- Locks the two handles of spring-opened garden shears shut. A thumb swings it 45 degrees between locked and open.
- Datum: the pivot post's axis, and the shelf it stands on as height 0.
- Post: 6.4 mm across, 4.6 high, with a collar 8 mm across and 1 high. An M4 pan-head screw (head 8 mm) is tight on its end.
- A wave washer, 14 mm outside, lies round the collar. Pressed to 0.6 mm high, it pushes up with 25 N.
- Keeper: a peg on the other handle, 6 mm across and 4.1 high, 25 mm from the post. The return spring pulls it away from the post with 34 N; squeezing the handles brings it 0.8 mm nearer.
- Stop pin for the open position: 3 mm across, 2.8 high, 9.55 mm from the post toward the keeper.
- Thumb force at most 10 N while squeezing. A knock must not open it; it must survive 50 N.
- Outdoors; 50,000 a year.

The return spring can do the locking. A curved slot in the latch's underside passes over the peg, and at its end the spring pulls the peg into a notch behind a 0.5 mm hook. A squeeze moves the peg 0.8 mm, clear of the hook, and the latch swings free. Unsqueezed, it is meant to hold against a knock; that needs testing.

The latch is moulded in UV-stabilised PA6-GF30, as a shell 6 mm high with 2 mm walls, open underneath so that the core forms slot and bore. The underside rides 0.6 mm above the shelf and overlaps the peg by 3.5 mm.

The screw's seat is level with the post's end, so the screw can be driven tight without clamping the latch. Only the washer presses it against the head. That drag, 25 x 0.25 x 9.1 mm over 19 mm, is about 3 N at the raised thumb pad: light to move, but enough to keep the latch open during work. The shell's inner wall meets the stop pin at 45 degrees.

The part in CadQuery (millimetres):

```python
"""Latch. Its origin lies on the screw's axis, in the underside."""

import math
import cadquery as cq

DRAFT = 1.5
COUNTERBORE = 9
LATCH_AT = (12.5, -78.3)  # its screw, measured from the shears' pivot, not from this origin; the keeper stands opposite, at x = -12.5
LATCH_SPAN, LATCH_R, LATCH_ROOF, LATCH_BELLY = 2 * LATCH_AT[0], 7, 23.5, 13  # roof and belly are slopes
LATCH_H = 6
LATCH_WALL = 2
LATCH_SEAT = 4
PAD_AT, PAD_RADII = (-19.3, -0.5), (9.8, 5.2, 2.8)  # thumb pad
POST_D = 6.4
POST_PLAY = 0.2
COLLAR_D = 8
COLLAR_H = 1
WAVE_OD = 14
KEEPER_D = 6
KEEPER_PLAY = 1.4
HOOK = 0.5


def tan(degrees):
    return math.tan(math.radians(degrees))


def polar(radius, degrees, centre=(0, 0)):
    angle = math.radians(degrees)
    return (centre[0] + radius * math.cos(angle), centre[1] + radius * math.sin(angle))


def bore(z, d, depth, draft=0.7):
    """A cored hole from height z that widens toward its mouth."""
    return cq.Workplane(obj=cq.Solid.makeCone(
        d / 2, d / 2 + abs(depth) * tan(draft), abs(depth), cq.Vector(0, 0, z), cq.Vector(0, 0, depth)))


def latch_outline(inset=0):
    radius = LATCH_R - inset
    left = (-LATCH_SPAN, 0)
    start = polar(radius, LATCH_BELLY - 90)
    roof = polar(radius, 90 - LATCH_ROOF)
    run = roof[0] + LATCH_SPAN / 2
    ridge_r = 4 - inset
    ridge = (-LATCH_SPAN / 2, roof[1] + run * tan(LATCH_ROOF) - ridge_r / math.cos(math.radians(LATCH_ROOF)))
    belly = (-LATCH_SPAN / 2, start[1] - (start[0] + LATCH_SPAN / 2) * tan(LATCH_BELLY / 2))
    return (
        cq.Workplane("XY")
        .moveTo(*start)
        .threePointArc(polar(radius, 0), roof)
        .lineTo(*polar(ridge_r, 90 - LATCH_ROOF, ridge))
        .threePointArc(polar(ridge_r, 90, ridge), polar(ridge_r, 90 + LATCH_ROOF, ridge))
        .lineTo(*polar(radius, 90 + LATCH_ROOF, left))
        .threePointArc(polar(radius, 180, left), polar(radius, 270 - LATCH_BELLY, left))
        .threePointArc(belly, start)
        .close()
    )


def keeper_slot():
    """The spring pulls the keeper into a notch at its end, behind a hook that only a squeeze frees."""
    r = KEEPER_D / 2 + 0.05
    outer, inner = LATCH_SPAN - HOOK, LATCH_SPAN - KEEPER_PLAY
    outer_end, inner_end = polar(outer, 150), polar(inner, 150)
    wall = outer + r
    # where the notch meets the outer wall
    notch = 180 - math.degrees(math.acos((wall**2 + LATCH_SPAN**2 - r**2) / (2 * wall * LATCH_SPAN)))
    return (
        cq.Workplane("XY")
        .moveTo(-LATCH_SPAN, -r)
        .lineTo(-inner, -r)
        .threePointArc(polar(r, -45, (-inner, 0)), (r - inner, 0))
        .threePointArc(polar(inner - r, 165), polar(inner - r, 150))
        .threePointArc(polar(r, 15, inner_end), polar(r, 60, inner_end))
        .lineTo(*polar(r, 60, outer_end))
        .threePointArc(polar(r, 105, outer_end), polar(wall, 150))
        .threePointArc(polar(wall, 165), polar(wall, notch))
        .threePointArc((-LATCH_SPAN - r, 0), (-LATCH_SPAN, -r))
        .close()
        .extrude(LATCH_H - LATCH_WALL, taper=DRAFT)
    )


ball = cq.Workplane("XY").sphere(1).rotate((0, 0, 0), (0, 1, 0), 90).val()
stretch = cq.Matrix([
    [PAD_RADII[0], 0, 0, 0],
    [0, PAD_RADII[1], 0, 0],
    [0, 0, PAD_RADII[2], 0],
])
pad = cq.Workplane(obj=ball.transformGeometry(stretch)).translate((*PAD_AT, LATCH_H - 1))

# hollow underside
depth = LATCH_H - LATCH_WALL
hollow = (
    latch_outline(LATCH_WALL)
    .extrude(depth, taper=DRAFT)
    .intersect(
        cq.Workplane("XY")
        .circle(LATCH_SPAN - KEEPER_D / 2 - KEEPER_PLAY - 1.4)
        .extrude(depth, taper=DRAFT)
    )
    .cut(cq.Workplane("XY").circle(WAVE_OD / 2 - 0.2).extrude(depth, taper=-DRAFT))
)

latch = (
    latch_outline()
    .extrude(LATCH_H, taper=3)
    .faces(">Z")
    .edges()
    .fillet(1.2)
    .union(pad)
    .cut(hollow)
    .cut(keeper_slot())
    .cut(bore(LATCH_SEAT, POST_D + POST_PLAY, -LATCH_H))
    .cut(bore(LATCH_SEAT, COUNTERBORE, 4))
    .cut(bore(COLLAR_H, COLLAR_D + 2 * POST_PLAY, -LATCH_H))
)

result = latch
```
